Purpose: to clamp a cell holder's arm on to its post by hand, and to finish the post's top. Heights are from the arm's upper face.

- An M8 x 1.25 steel stud stands 17.5 mm above the arm.
- The arm's face round the stud is flat and 34 mm across. Below it, the arm rests on a sleeve with a 29.2 mm top.
- A hand may push the arm down with 50 N at 122 mm from the stud. The arm then levers over the sleeve's edge, 14.6 mm from the axis, so keeping it seated takes 50 x 107.4 / 14.6 = 370 N of clamping.
- Tightened and opened without tools, at 2 N m or less.
- It stands in the open beside solvent cells and is wiped with ethanol. Liquid must not collect on it.
- Make 1,000 a year.

370 N of clamping from 2 N m of hand torque decides the thread and the foot. The cap bears on the arm with its outer rim, 13.8 mm in mean radius. With an assumed friction of 0.2, 2 N m gives 2,000 / (0.2 x 13.8 + 1.0) = 530 N, where 1.0 mm stands for the thread. The friction is to be tested.

It is moulded in ABS, with the M8 thread in a central boss. About 16 mm of thread is engaged, so 530 N shears it at 530 / (π x 8 x 16) = 1.3 MPa, and no metal insert is needed. The boss ends 0.5 mm above the rim's plane, so the rim always seats first and holds the arm over a wide circle.

Above the thread the bore is 6.6 mm wide, narrowing to 6.0 mm at its top, because the core that forms it must come out through a thread only 6.65 mm across its crests. A bore 7.0 mm wide at its top would, with the same draft, be 7.6 mm at the thread, and would lock the core in by almost 0.5 mm a side.

The body is hollow round the boss, with a 2.8 mm wall, because a solid knob 30 mm thick would sink as it cools. It is 52 mm high, to give the hand a hold, and a flat 13 mm wide, with 1.4 mm of wall left behind it, gives the thumb a place to push. The top is domed, so liquid runs off. The foot of the flat, 6 mm above the arm, slopes down and outward at 45°, to meet the skin about 4.6 mm above the arm. A level foot would be a ledge 1.4 mm deep, and liquid could stay on it.

CAD program (CadQuery, mm):

```python
"""Post cap."""

from math import radians, tan
import cadquery as cq

POST_D = 30
POST_CAP_H = 52


def slope(angle):
    return tan(radians(angle))


def spun(skin, radius=0):
    """A round body from the (r, z) corners of its skin, bottom to top; radius rounds the top outer corner."""
    corners = [(0, skin[0][1]), *skin, (0, skin[-1][1])]
    section = cq.Sketch().polygon([*corners, corners[0]])
    if radius:
        section = section.vertices(">(1,1,0)").fillet(radius).reset()
    return cq.Workplane("XZ").placeSketch(section).revolve(360, (0, 0, 0), (0, 1, 0))


CAP_THREAD = 20

r = POST_D / 2
shell = spun([(r + 0.2, 0), (r - 0.4, POST_CAP_H)], r - 1)
room = spun([(r - 2.6, 0), (r - 3.2, POST_CAP_H - 2.8)], r - 3.8)

peg_root = POST_CAP_H - 2.5
peg = spun([(6, 0.5), (6 + (peg_root - 0.5) * slope(0.6), peg_root)])

# above the thread the bore is narrower than the crests, so that its core comes out
bore_tip = POST_CAP_H - 3.2
bore = spun(
    [
        (4, 0),
        (4, CAP_THREAD),
        (3 + (bore_tip - CAP_THREAD) * slope(0.6), CAP_THREAD),
        (3, bore_tip),
    ]
)

# thumb flat; its foot slopes down and outward, so that liquid runs off
thumb_flat = (
    cq.Workplane("XZ", origin=(0, 1.3 - r, 6))
    .transformed(rotate=(-0.6, 0, 0))
    .center(0, 60)
    .placeSketch(cq.Sketch().rect(13, 120).vertices().fillet(5).reset())
    .extrude(5, taper=-45)
)

result = shell.cut(room).union(peg).cut(bore).cut(thumb_flat)
```
